This is the shielded port that guides and latches one QSFP28 transceiver. Datum: mouth, centreline, board top. Inside it is 18.65 x 8.8 mm, its floor 0.95 mm up. The module stops at 48 mm against something 10 mm wide and 1.4 mm deep under the roof, and latches 29.9 mm before that. A connector, 18.2 mm wide and 6.2 mm high, fills 45.1 to 57.4 mm. A spring collar 0.1 mm thick goes round the outside from 4.5 to 7.5 mm, under the floor too, and earths the port to the panel. A heat sink rides on the module through the roof, centred at 28 mm: foot 13.6 mm wide, 30 mm long. A clip holds it down with 9 N; its two legs pass the side walls at 28 mm, with openings 3.4 mm wide whose lower edges are 5.05 mm up and must hook on. The 1.6 mm board has 1.0 mm plated holes at 12, 26, 42 and 55.4 mm: 9.45 mm right of centre, and left 7.95 mm for the first two, 9.45 mm for the others. Yearly need: 8,000.

One blank of 0.25 mm stainless 304 from a progressive die folds into roof, sides, rear wall and floor, with every working feature cut from its own walls.

Eight pins, 1.15 mm wide with a slot, squeeze into the 1.0 mm holes, so no solder is needed. They have that width only at the slot's middle. At its ends the metal is solid, and 1.15 mm would be 0.15 mm too wide for the hole and jam. So the pins narrow to 0.9 mm there, which makes √(0.9² + 0.25²) = 0.93 mm across the corners and enters freely. The floor folds in from the left wall, so the two front pins on that side are lanced out of it.

A tab bent down from the roof stops the module. The latches are side flaps 14.6 mm long that lean in 0.7 mm. Pressed flat they see 1.5 x 193,000 x 0.25 x 0.7 / 14.6² = about 240 MPa, more than soft 304 bears, so the strip must be rolled hard.

The roof window is 14.0 mm wide, and tabs at its ends stand 30.4 mm apart: 0.2 mm of play round the sink. Barbs 3 mm wide, bent out and down at 45 degrees, hold the clip. Each takes 4.5 N, about 100 MPa.

The part in CadQuery (millimetres):

```python
"""QSFP cage. y = 0 at the mouth, x = 0 on the centreline; the board's top lies at z = 7.6 (TOP)."""

import cadquery as cq

BOARD_Z, BOARD_T = 6, 1.6
TOP = BOARD_Z + BOARD_T
CAGE_Z = 8.3
CAGE_T = 0.25
FLOOR_L = 37
QSFP_W, QSFP_H, QSFP_STOP, QSFP_FLAP, QSFP_L = 18.65, 8.8, 48, 29.9, 58.4  # SFF-8663 port
QSFP_Z = CAGE_Z + CAGE_T + QSFP_H / 2
RIDER_Y = 28
RIDER_L = 30
RIDER_Z = CAGE_Z + QSFP_H + 2 * CAGE_T
BOSS_W = 13.6
BARB_W, BARB_Z, BARB_OUT = 3, 13.2, 0.7  # the barbs stand out and down at 45 degrees
PIN_W, PIN_NECK = 1.15, 0.9  # at the middle of the pin's slot, and at its solid ends
PIN_L = 2
COLLAR_Y = (4.5, 7.5)


def about(middle, size):
    return middle - size / 2, middle + size / 2


def block(x, y, z):
    """A box between two values on each axis."""
    return cq.Workplane(origin=(sum(x) / 2, sum(y) / 2, sum(z) / 2)).box(
        abs(x[1] - x[0]), abs(y[1] - y[0]), abs(z[1] - z[0])
    )


def across(axis, span):
    """The workplane from which an extrusion fills the span."""
    if axis == "x":
        return cq.Workplane("YZ", origin=(min(span), 0, 0))
    if axis == "y":
        return cq.Workplane("XZ", origin=(0, max(span), 0))
    return cq.Workplane("XY", origin=(0, 0, min(span)))


def prism(axis, span, corners):
    return across(axis, span).polyline(corners).close().extrude(abs(span[1] - span[0]))


def bent(corners, t, r):
    """Section of bent sheet: one face runs through the corners, the metal lies to their left."""
    face = [cq.Vector(*c) for c in corners]
    along = [(b - a).normalized() for a, b in zip(face, face[1:])]
    left = [cq.Vector(-d.y, d.x) for d in along]
    back = [p + (m + n) * (t / (1 + m.dot(n))) for p, m, n in zip(face, left[:1] + left, left + left[-1:])]
    section = cq.Sketch().polygon([*face, *reversed(back), face[0]])
    for p, q, m, n in zip(face[1:], back[1:], left, left[1:]):
        for corner, radius in zip((p, q) if m.cross(n).z > 0 else (q, p), (r + t, r)):
            nearest = cq.selectors.NearestToPointSelector(corner.toTuple())
            section = section.reset().vertices(nearest).fillet(radius)
    return section.reset()


def folded(axis, span, corners, t):
    return across(axis, span).placeSketch(bent(corners, t, t)).extrude(abs(span[1] - span[0]))


def mirrored(corners):
    return [(-u, v) for u, v in reversed(corners)]


def cage_pins(w, length):
    """Press-fit pins under the side walls; where the floor folds from the wall, they are lanced from the floor."""
    x, ys = (w + CAGE_T) / 2, (12, 26, 42, length - 3)
    return [(x, y) for y in ys] + [(1.5 - x if y < FLOOR_L else -x, y) for y in ys]


def cage_shell(w, h, length):
    """Roof, side walls, a floor folded in from the left wall, rear wall and pins."""
    t, half, roof = CAGE_T, w / 2 + CAGE_T, CAGE_Z + h + 2 * CAGE_T
    front = [(half, CAGE_Z), (half, roof), (-half, roof), (-half, CAGE_Z), (w / 2 - 0.05, CAGE_Z)]
    back = [(half, TOP), (half, roof), (-half, roof), (-half, TOP)]
    rear = [(length + t, TOP + t), (length + t, roof), (length - 2, roof)]
    shell = (
        folded("y", (0, FLOOR_L), front, t)
        .union(folded("y", (FLOOR_L, length - t), back, t))
        .union(block((w / 2, half), (COLLAR_Y[1] + 1, FLOOR_L), (TOP, CAGE_Z)))
        .cut(block((-half, -w / 2), (FLOOR_L, FLOOR_L + 1), (TOP, CAGE_Z + 3 * t)))
        .union(folded("x", about(0, w - 2 * t), rear, t))
    )
    for x, y in cage_pins(w, length):
        if x < 0 and y < FLOOR_L:
            lance = [(x - 0.7, CAGE_Z), (x - t / 2, CAGE_Z), (x - t / 2, TOP)]
            shell = shell.cut(block((x - 0.7, x + 3.2), about(y, PIN_W + 1.2), (CAGE_Z, CAGE_Z + t)))
            shell = shell.union(folded("y", about(y, PIN_W), lance, t))
        neck = PIN_NECK / 2
        side = [(neck, TOP), (neck, TOP - 0.1), (PIN_W / 2, TOP - 0.7), (neck, TOP - 1.3), (t, TOP - PIN_L)]
        pin = [(y + u, z) for u, z in side] + [(y - u, z) for u, z in reversed(side)]
        shell = shell.union(prism("x", about(x, t), pin))
        shell = shell.cut(block(about(x, t), about(y, 0.4), (TOP - 1.3, TOP - 0.1)))  # the eye closes in the board's hole; its solid ends pass freely
    return shell


t, roof, tip = CAGE_T, RIDER_Z, QSFP_STOP - QSFP_FLAP
half, root, lean, end = QSFP_W / 2 + CAGE_T, 3.5, 0.7, RIDER_L / 2 + 0.2
cage = cage_shell(QSFP_W, QSFP_H, QSFP_L)

# the module's stop hangs from the roof
stop = [(QSFP_STOP + 1, roof), (QSFP_STOP, roof), (QSFP_STOP, roof - t - 1.4)]
cage = cage.cut(block(about(0, 11), (QSFP_STOP - 1.8, QSFP_STOP + 1), (roof - t, roof)))
cage = cage.union(folded("x", about(0, 10), stop, t))

# latch flaps lean in from the side walls
cage = cage.cut(block((-QSFP_W, QSFP_W), (root, tip + 0.7), about(QSFP_Z, 4.5)))
flap = [(half, root), (half, root + 2.5), (half - lean, tip)]
for corners in (flap, mirrored(flap)):
    cage = cage.union(folded("z", about(QSFP_Z, 3.5), corners, t))

# a window for the heat sink, with a tab at each end; barbs for its clip
cage = cage.cut(block(about(0, BOSS_W + 0.4), about(RIDER_Y, 2 * (end + 3 * t)), (roof - t, roof)))
tab = [(-end - 3 * t, roof - t), (-end, roof - t), (-end, roof + 1.4)]
for corners in (tab, mirrored(tab)):
    cage = cage.union(folded("x", about(0, 10), [(RIDER_Y + u, z) for u, z in corners], t))
cage = cage.cut(block((-QSFP_W, QSFP_W), about(RIDER_Y, BARB_W + 1), (BARB_Z - BARB_OUT - 0.6, BARB_Z + 0.5)))
barb = [(half - t, BARB_Z + 0.5), (half - t, BARB_Z), (half - t + BARB_OUT, BARB_Z - BARB_OUT)]
for corners in (barb, mirrored(barb)):
    cage = cage.union(folded("y", about(RIDER_Y, BARB_W), corners, t))

result = cage
```
